We need a part that holds a microphone capsule in the base of an indoor camera and leads sound to it from a notch in the outer wall, while keeping out noise from inside the base.

Datum: the centre of the capsule's back, with the capsule's axis level and pointing outward. The capsule is 4 mm across and 1.5 mm long. Two 0.7 mm wires leave its back, 1.2 mm apart. The wall's inner face is a sphere of 48.2 mm radius, centred 31.8 mm behind and 32.3 mm above the datum. The notch is 1 mm wide and opens through the wall from 0.75 mm above the axis up to the rim, at 2.6 mm, where its top is open. To the right of it, seen from outside, a status light's window starts 0.7 mm beside the axis and 1.6 mm above it. The light guide in that window lies up to 0.8 mm further out than the wall's inner face.

Room: 6 mm wide, 3.3 mm upward to a turning part, and 1.2 mm backward to the edge of a circuit board, whose top lies 3.2 mm below the axis, so that the wires leave over it. There is no load beyond handling. 50,000 a year, 0 to 35 °C.

The part must seal against a capsule and a curved wall, and both vary a little, so I make it soft: EPDM rubber, pressed over a single pin.

It is a sleeve 5.4 mm across. The capsule swells it to 5.6 mm, which leaves 0.2 mm each side in the 6 mm room. The bore is 3.7 mm, so the 4 mm capsule stretches it by 8% and stays in without glue. A lip 0.8 mm thick behind the capsule stops it from being pushed through. The lip's 2.8 mm hole passes the two wires, which together measure 1.9 mm.

The front end is cut to the wall's own sphere. It stands 4.0 mm ahead of the datum on the axis, more at the top and less at the bottom, and so follows the wall, to which it is glued. Only its upper right corner lies over the light's window instead. The notch opens into the upper half of the bore.

The sleeve alone would not keep out the noise from inside the base. The notch's top is open at the rim, and noise would reach it over the sleeve, through the 0.6 mm that is left under the turning part. So I close the notch's top with an adhesive polyester film, 0.05 mm thick, 4 mm wide and 3 mm long, with 2 mm of its length on the rim and 1 mm on the sleeve. It still leaves 0.55 mm under the turning part. Tape holds poorly on EPDM, so the film's end on the sleeve is bedded in the glue that holds the sleeve to the wall. That glue is a paste, because it must also fill the recess at the light's window, which is up to 0.8 mm deep. The light guide goes in while the paste is wet, and the film goes on last. Some noise will still come out through the gap above the rim and round to the notch's outer mouth.

CAD program (FreeCAD, mm):

```python
"""Microphone boot. It leads from the capsule, whose back is its origin, to the base's outer wall. Here z points outward along the capsule's axis, and y is up."""

import FreeCAD as App
import Part
from FreeCAD import Vector

BALL_R = 50
BALL_Z = 40.5  # height of the wall sphere's centre, from the same level as MIC_Z
WALL = 1.8
ROOM_R = BALL_R - WALL
MIC_R = 31.8
MIC_Z = 8.2
BOOT_D, BOOT_BORE, BOOT_LIP = 5.4, 3.7, (2.8, 0.8)


def bore(d, z0, z1):
    return Part.makeCylinder(d / 2, abs(z1 - z0), Vector(0, 0, min(z0, z1)))


boot = bore(BOOT_D, -BOOT_LIP[1], 2 * BOOT_D)
# This end is glued to the wall with a paste that also fills the recess at the light's window; a film then closes the notch's top
boot = boot.common(Part.makeSphere(ROOM_R, Vector(0, BALL_Z - MIC_Z, -MIC_R)))
boot = boot.cut(bore(BOOT_BORE, 0, 2 * BOOT_D))
boot = boot.cut(bore(BOOT_LIP[0], -BOOT_LIP[1], 0))

result = boot
Part.show(result)
```
